We need a closure for the underside of a robot's round base, 1,000 a year. It keeps dirt away from cables that lie above it, and carries no load beyond the squeeze of its gasket.

Take the floor as datum. The base has a flat ledge 10 mm above it, in a round recess of 384 mm; the opening inside the ledge is 344 mm. The ledge has eighteen M6 tapped holes, evenly spaced on a 364 mm circle. A rubber gasket lies on it and is squeezed to 1.3 mm. Cap screws with heads 6 mm high go in from below, and nothing may touch the floor.

Water can run down the middle of the machine onto this part when it is hosed, and must not stay there.

Height settles the thickness. Of the 10 mm under the ledge, the gasket takes 1.3 and the screw heads 6, which leaves 2.7 mm. A 3 mm sheet would put the heads on the floor; 2 mm leaves them 0.7 mm clear.

So it is a flat disc of 2 mm mild steel, laser-cut and then painted against the wash water. It has no bends. The diameter is 380 mm, which gives 2 mm of play all round in the recess and leaves 4.7 mm of metal outside the screw holes. Those are eighteen plain 6.6 mm holes on the 364 mm circle. At a pitch of about 64 mm the screws press such a thin sheet evenly enough on the gasket.

A 10 mm hole in the centre lets the water out. It is cut in the same pass as the rest.

CAD program (CadQuery, mm):

```python
"""Bottom plate. z = 0 is its upper face, which lies on the gasket 8.7 above the floor; z points down."""

import cadquery as cq

CLEAR = {3: 3.4, 4: 4.5, 5: 5.5, 6: 6.6, 8: 9, 10: 11, 12: 13.5, 16: 18.5}
CLAMP_SHEET = 2
BOTTOM_HOLES = (364, 18, 10)  # pitch circle diameter, count, start angle
WEEP_HOLE = 10
BOTTOM_PLATE = 380

pitch_circle, count, start = BOTTOM_HOLES

result = (
    cq.Workplane("XY")
    .circle(BOTTOM_PLATE / 2)
    .extrude(CLAMP_SHEET)
    .faces(">Z")
    .workplane(origin=(0, 0, CLAMP_SHEET))
    .hole(WEEP_HOLE)
    .faces(">Z")
    .workplane(origin=(0, 0, CLAMP_SHEET))
    .polarArray(pitch_circle / 2, start, 360, count)
    .hole(CLEAR[6])
)
```
